- Holds a guide ring for a user's hose behind the turning shoulder of a robot.
- Datum: the turning axis (x = y = 0) and the turret's flat top (z = 0). x points back.
- Two M8 threads in the top at x = 76 and 110, y = 52 mm.
- The ring is steel tube, 58 mm outside, 42 mm bore, 30 mm long. Its axis runs along y through x = 266, z = 8, and one end is joined to the bracket at y = 20.
- The turret's drum ends 156 mm from the axis. Behind that, the space is free down to z = −80.
- The hose may pull with 200 N in any direction.
- Painted machinery in factory air.
- Yearly need: 400.

The ring wants a vertical face and the screws a level one, so one bend in one plate does the job. Mild steel bends and welds without trouble.

The upright reaches back as a beam, 27 mm high and 8 mm thick, that runs 20 mm above the turret's top. Past the edge it drops to z = −32 and carries the ring. At the ring's back as little as 1 mm of plate stands out, too little for a fillet weld, so a 4 mm fillet runs round the other three quarters, which is ample for 200 N. The worst pull is along the hose, across the thin way of the beam: 200 N × 142 mm / (27 × 8² / 6) = 99 MPa, well under the 235 MPa yield.

The foot is 62 × 48 mm. Its two screws are 34 mm apart, and the same pull, 173 mm from their middle, loads each with up to 1.1 kN sideways, which clamping friction holds.

The inner bend radius is 9 mm, slightly more than the plate's thickness. The laser cuts the outline and the 42 mm hole. The foot's holes are drilled after bending, so that an error in the bend does not shift them. Paint follows the welding.

CAD program (OpenSCAD, mm):

```openscad
// Hose bracket. Here z counts from the robot's floor, so the turret's flat top is at z = 385.

$fn = 96;

CLEAR = 9; // M8
DRUM_TOP = 385;
BRACKET_Y = 20;
BRACKET_THICK = 8;
BRACKET_FOOT = [62, 48];
BRACKET_START = 62;
BRACKET_END = 296;
BRACKET_TOP = 432;
RING_AT = [266, 393];
RING_BORE = 42;
BRACKET_SPOTS = [for (x = [14, 48]) [BRACKET_START + x, BRACKET_Y + 32]];
BRACKET_BEND = DRUM_TOP + 2 * BRACKET_THICK + 1; // where the upright of the hose bracket begins
outer = BRACKET_BEND - DRUM_TOP;
eps = 0.01;

function unit(v) = v / norm(v);

// The points of an arc that blends the corner p between its neighbours.
function blend(before, p, after, radius) =
    let (
        a = unit(before - p),
        b = unit(after - p),
        half = acos(a * b) / 2,
        centre = p + unit(a + b) * radius / sin(half),
        from = p + a * radius / tan(half) - centre,
        to = p + b * radius / tan(half) - centre,
        start = atan2(from[1], from[0]),
        sweep = atan2(from[0] * to[1] - from[1] * to[0], from * to),
        steps = ceil(abs(sweep) * $fn / 360)
    )
    [for (i = [0:steps]) centre + radius * [cos(start + sweep * i / steps), sin(start + sweep * i / steps)]];

// A closed sketch through [u, v] or [u, v, blend radius].
module outline(points) {
    n = len(points);
    xy = [for (p = points) [p[0], p[1]]];
    polygon([
        for (i = [0:n - 1])
            each len(points[i]) > 2
                ? blend(xy[(i + n - 1) % n], xy[i], xy[(i + 1) % n], points[i][2])
                : [xy[i]]
    ]);
}

// In (x, z), from the top of the bend.
module bracket_upright() {
    foot = BRACKET_START + BRACKET_FOOT[0];
    x = RING_AT[0];
    z = RING_AT[1];
    difference() {
        outline([
            [BRACKET_START, BRACKET_BEND],
            [foot, BRACKET_BEND],
            [foot, BRACKET_BEND + 3],
            [x - 38, BRACKET_BEND + 3, 5],
            [x - 38, z - 40, 8],
            [x + 5, z - 40, 10],
            [BRACKET_END, z - 15, 10],
            [BRACKET_END, BRACKET_TOP, 5],
            [BRACKET_START, BRACKET_TOP, 10]
        ]);
        translate(RING_AT) circle(d = RING_BORE);
    }
}

// In (x, y), from the end of the bend.
module bracket_foot() {
    near = BRACKET_Y + outer;
    far = BRACKET_Y + BRACKET_FOOT[1];
    right = BRACKET_START + BRACKET_FOOT[0];
    outline([[BRACKET_START, near], [right, near], [right, far, 8], [BRACKET_START, far, 8]]);
}

// In (y, z), from the centre of the bend.
module bracket_bend() {
    intersection() {
        difference() {
            circle(outer);
            circle(outer - BRACKET_THICK);
        }
        translate([-outer, -outer]) square(outer);
    }
}

difference() {
    union() {
        translate([0, BRACKET_Y + BRACKET_THICK, 0])
            rotate([90, 0, 0])
                linear_extrude(BRACKET_THICK) bracket_upright();
        translate([0, 0, DRUM_TOP])
            linear_extrude(BRACKET_THICK) bracket_foot();
        translate([BRACKET_START, BRACKET_Y + outer, BRACKET_BEND])
            rotate([90, 0, 90])
                linear_extrude(BRACKET_FOOT[0]) bracket_bend();
    }
    // turret screws
    for (spot = BRACKET_SPOTS)
        translate([spot[0], spot[1], DRUM_TOP - 1])
            cylinder(d = CLEAR, h = BRACKET_THICK + 1 + eps);
}
```
